We need the moving table of an alignment stage, 150 a year. It is 300 mm square and carries 25 kg; sag should stay under 0.03 mm. Datum: table centre, underside z = 0.

Four hubs at (±110, ±110) carry it. Each is 24.96 mm across and rises to z = 4, with a 1 mm shim on top. Each has six M3 threads on a 16 mm circle, one lying along X at the left hubs and along Y at the right. Two 2 mm pins on an 18 mm circle, square to that line, stand 2 mm above the shim.

The customer's flat frame takes M4 screws at (±112.5, ±75) and (±75, ±112.5). A 120 mm square light path stays clear while the table shifts 5 mm both ways and turns 1 degree.

An 8 mm proximity switch at (-110, -55), 1 mm below, must see metal only once the table has moved 12 mm in Y. X movement there is up to 9 mm. Height available: 25 mm.

Sag and weight set the thickness. I mill the plate from 15 mm 6061. Each strip beside the opening is 75 mm wide and spans 220 mm; a quarter of the load at its middle bends it about 0.01 mm. It weighs about 2.7 kg, where steel would weigh 8.

The opening is 150 mm square with 20 mm corner radii, which still clears the window's corners at full shift. Each hub enters a 25 mm recess, 5 mm deep, which does the centring, so the pin holes can be an easy 2.2 mm. The M3 heads sink into 4.5 mm counterbores and leave the top flat for the frame. The M4 threads are 9 mm deep and blind.

Over the switch I cut a pocket 40 x 24 mm, 5 mm deep. Its long edges reach the rim of the switch after 8 mm of Y and its centre after 12 mm, and its length leaves X free. The switch may therefore trip before 12 mm: measure the trip both ways on the first plate, and if it comes early, widen the pocket by twice the shortfall before the rest are milled.

CAD program (CadQuery, mm):

```python
"""Top plate."""

import math
import cadquery as cq

PITCH = {2.5: 0.45, 3: 0.5, 4: 0.7, 5: 0.8}
CLEAR = {2.5: 2.9, 3: 3.4, 4: 4.5, 5: 5.5, 10: 11}
COUNTERBORE = {2.5: 5, 3: 6, 4: 8, 5: 10, 10: 17.5}
RUN_OUT = 2  # pitches of tap drill under a blind thread
DOWEL_LEAD = 0.3
TOP_SIDE = 300
TOP_THICK = 15
PLATE_CORNER = 10
PLATE_EDGE = 0.5
APERTURE = 150
APERTURE_RADIUS = 20
PIVOT_PITCH = 220
WORK_PATTERN = (225, 150)  # M4, and the same turned by 90 degrees
WORK_THREAD = 9
HUB_SINK = 4.5
HUB_RECESS = 5
INNER_SHOULDER_D = 25
SHIM_THICK = 1  # nominal: each is ground to suit its hub
HUB_LEAD = 1  # on the hub and in its recess
HUB_CIRCLE = 16  # six M3
HUB_SCREWS = [(HUB_CIRCLE / 2 * math.cos(math.radians(a)), HUB_CIRCLE / 2 * math.sin(math.radians(a))) for a in range(0, 360, 60)]
HUB_DOWEL = (2, 6)  # two of them clock the hub and its shim to the table
HUB_DOWEL_CIRCLE = 18
HUB_DOWELS = [(0, side * HUB_DOWEL_CIRCLE / 2) for side in (-1, 1)]
HUB_DOWEL_GRIP = 3
HUB_DOWEL_HOLE = 2.2  # in shim and table; the recess does the centring
HUB_DOWEL_REACH = HUB_DOWEL[1] - HUB_DOWEL_GRIP - SHIM_THICK + 1  # depth of that hole in the table
CROSS_LIMIT = 12  # a 3 degree turn of the table can take 11.6 of Y at the switch; stopping takes up to 1.2 more
CROSS_SPOT = (-PIVOT_PITCH / 2, -55)
CROSS_POCKET = (40, 2 * CROSS_LIMIT, 5)
CROSS_POCKET_RADIUS = 5.5
CORNER = PIVOT_PITCH / 2
MODULES = [cq.Location((x * CORNER, y * CORNER, 0), (0, 0, turn)) for x, y, turn in ((-1, -1, 180), (-1, 1, 0), (1, 1, -90), (1, -1, 90))]


def spots(frames, points):
    """The plan positions of a hole pattern in each of the frames."""
    return [tuple(round(v, 3) for v in (frame * cq.Location((x, y, 0))).toTuple()[0][:2]) for frame in frames for x, y in points]


PIVOTS = spots(MODULES, [(0, 0)])
TOP_HUB_SCREWS = spots(MODULES, HUB_SCREWS)
TOP_HUB_DOWELS = spots(MODULES, HUB_DOWELS)
WORK_HOLES = [(x * a / 2, y * b / 2) for a, b in (WORK_PATTERN, WORK_PATTERN[::-1]) for x in (-1, 1) for y in (-1, 1)]


def tap_drill(size):
    return round(size - PITCH[size], 2)


def tap_drill_depth(size, thread):
    return round(thread + RUN_OUT * PITCH[size] + 0.2, 1)


def stepped_hole(*steps, lead=0, point=False):
    """Steps of (diameter, depth), with a 45 degree lead-in and the point of a 118 degree drill."""
    outline, top = [(0, 0)], 0
    for diameter, depth in steps:
        mouth = [(diameter / 2 + lead, 0), (diameter / 2, -lead)] if lead and not top else [(diameter / 2, -top)]
        outline += [*mouth, (diameter / 2, -depth)]
        top = depth
    outline.append((0, -top - point * diameter / 2 / math.tan(math.radians(59))))
    return cq.Workplane("XZ").polyline(outline).close().revolve(360, (0, 0, 0), (0, 1, 0))


def tapped_hole(size, thread):
    return stepped_hole((size, thread), (tap_drill(size), tap_drill_depth(size, thread)), point=True)


def from_below(hole):
    return hole.rotate((0, 0, 0), (1, 0, 0), 180)


def at(points, z, hole):
    """Copies of a hole with their mouths at height z."""
    return cq.Workplane("XY", origin=(0, 0, z)).pushPoints(points).eachpoint(lambda place: hole.val().moved(place))


def rounded_block(length, width, height, radius):
    return cq.Workplane("XY").box(length, width, height, centered=(True, True, False)).edges("|Z").fillet(radius)


def plate(side, thick):
    return (
        cq.Workplane("XY")
        .box(side, side, thick, centered=(True, True, False))
        .edges("|Z")
        .chamfer(PLATE_CORNER)
        .cut(rounded_block(APERTURE, APERTURE, thick, APERTURE_RADIUS))
        .faces("|Z")
        .edges()
        .chamfer(PLATE_EDGE)
    )


recess = stepped_hole((INNER_SHOULDER_D, HUB_RECESS), lead=HUB_LEAD)
dowel_hole = stepped_hole((HUB_DOWEL_HOLE, HUB_DOWEL_REACH), lead=DOWEL_LEAD, point=True)

result = (
    plate(TOP_SIDE, TOP_THICK)
    .cut(at(PIVOTS, 0, from_below(recess)))
    .cut(at(TOP_HUB_DOWELS, HUB_RECESS, from_below(dowel_hole)))
    .cut(rounded_block(*CROSS_POCKET, CROSS_POCKET_RADIUS).translate((*CROSS_SPOT, 0)))
    .faces(">Z")
    .workplane(origin=(0, 0, TOP_THICK))
    .pushPoints(TOP_HUB_SCREWS)
    .cboreHole(CLEAR[3], COUNTERBORE[3], HUB_SINK)
    .cut(at(WORK_HOLES, TOP_THICK, tapped_hole(4, WORK_THREAD)))
)
```
